- Gives a plastic desk stand a lasting thread for a camera tripod.
- Thread: 1/4-20 UNC, open at both ends, because some tripod screws are long.
- Datum: the lower end face, z = 0, where the tripod's plate bears.
- Surrounding plastic: a boss on the same axis, from z 0.4 to z 9.0, 13 mm across at its upper end. It is moulded round the part and closes over its top, leaving an 8 mm opening.
- The mould must be able to seal on both ends.
- Loads: the tripod screw's torque and pull, and 100 N downward from a hand on the stand, which the plate returns through this part.
- Dry rooms, frequent screwing in and out.
- 50,000 a year.

Frequent use would wear a plastic thread, so this is free-cutting brass, turned and tapped from bar in one chucking. At 7.4 mm long it holds 5.8 turns of the 1.27 mm pitch.

The body is 9 mm across. Two knurled lands resist the screw's torque. Between them a neck of 8.2 mm, 1.5 mm wide, fills with plastic and locks the part lengthwise.

The upper end has a 10.5 mm flange. When the plate pushes up, the plastic above bears on the ring between 8 and 10.5 mm: 100 N on 36 mm² is 2.8 MPa, even without help from the neck. The flange still leaves 1.25 mm of plastic round it.

The lower end is a plain 8.6 mm nose, 1 mm long, which gives the mould a smooth face to seal on.

The model, in CadQuery:

```python
"""Tripod insert. Knurled on both lands, and tapped 1/4-20 UNC right through."""

import cadquery as cq

LEAD_IN = 0.3
TRIPOD_D = 6.35
INSERT_D, INSERT_L, INSERT_FLANGE_D, INSERT_FLANGE_T = 9.0, 7.4, 10.5, 1.0
INSERT_NOSE_D, INSERT_NOSE_L, INSERT_NECK_D, INSERT_NECK_Z, INSERT_NECK_W = 8.6, 1.0, 8.2, 3.0, 1.5

flange, neck = INSERT_L - INSERT_FLANGE_T, INSERT_NECK_Z

result = (
    cq.Workplane("XZ")
    .polyline([
        (TRIPOD_D / 2, 0),
        (INSERT_NOSE_D / 2 - LEAD_IN, 0),
        (INSERT_NOSE_D / 2, LEAD_IN),
        (INSERT_NOSE_D / 2, INSERT_NOSE_L),
        (INSERT_D / 2, INSERT_NOSE_L + (INSERT_D - INSERT_NOSE_D) / 2),
        (INSERT_D / 2, neck),
        (INSERT_NECK_D / 2, neck),
        (INSERT_NECK_D / 2, neck + INSERT_NECK_W),
        (INSERT_D / 2, neck + INSERT_NECK_W),
        (INSERT_D / 2, flange),
        (INSERT_FLANGE_D / 2, flange),
        (INSERT_FLANGE_D / 2, INSERT_L),
        (TRIPOD_D / 2, INSERT_L),
    ])
    .close()
    .revolve(360, (0, 0, 0), (0, 1, 0))
)
```
